The rear bearing of a motor must slide endwise as the shaft warms, inside an aluminium casting that would wear and open too far to guide it. Your part goes between them.

The datum is the front edge of the casting's bore, which is 55 mm in diameter and 20 deep. The bearing's outer ring is 47 across and lies from 1 to 15. A wave washer of 47 outside and 40 inside stands behind it and needs 2.5 of height to push forward with 100 N. Bearing and shaft come in from the front. A spacer 25 across turns on the shaft behind the bearing, and a resolver starts at 23.

Radial load is about 185 N. The casting reaches 90 °C and must not let your part go. 6,000 a year.

The sleeve has to stay fixed in aluminium and let a steel ring slide. Steel does both: it grows with the bearing, so the sliding fit stays nearly the same hot or cold. Free-cutting bar is turned, with outside and seat cut in one chucking so that they share an axis.

The outside is 55.1, pressed into 55. At 90 °C the casting outgrows the steel by 55 x (22 - 12)e-6 x 70 = 0.04 mm, so about 0.06 of the fit is left.

The seat is turned to 47.05. Pressing closes it by about 0.03, which still lets the ring move. It ends in a floor 17.5 from the datum, which gives the washer its 2.5 behind the bearing. The lip that forms the floor is 2.5 thick with a bore of 38, so it backs the whole washer and clears the spacer by 6.5 a side. At 20 long the sleeve ends 3 short of the resolver.

The part in OpenSCAD (millimetres):

```openscad
// Bearing sleeve. Z runs to the rear from the motor's flange face; the front edge of the casting's bore, the brief's datum, is at Z = 199.

$fn = 96;

lead_in = 0.5;  // at the seat's mouth and the rear end of the outside

// 6204-2RS, the floating bearing
rear_bearing_outside = 47;
rear_bearing_width = 14;
rear_bearing_at = 200;
wave_h = 2.5;
rear_bearing_end = rear_bearing_at + rear_bearing_width;

sleeve_d = 55;
sleeve_fit = 0.1;  // pressing closes the bore by 0.03; heat takes 0.04 of the fit
sleeve_play = 0.05;
sleeve_lip_d = 38;
sleeve_at = 199;
sleeve_end = 219;

sleeve_floor = rear_bearing_end + wave_h;
sleeve_bore = rear_bearing_outside + sleeve_play;

r = (sleeve_d + sleeve_fit) / 2;

// The half section (r, z) is turned about Z.
module sleeve() {
    rotate_extrude()
        polygon([
            [sleeve_bore / 2 + lead_in, sleeve_at],
            [r, sleeve_at],
            [r, sleeve_end - lead_in],
            [r - lead_in, sleeve_end],
            [sleeve_lip_d / 2, sleeve_end],
            [sleeve_lip_d / 2, sleeve_floor],
            [sleeve_bore / 2, sleeve_floor],
            [sleeve_bore / 2, sleeve_at + lead_in]
        ]);
}

sleeve();
```
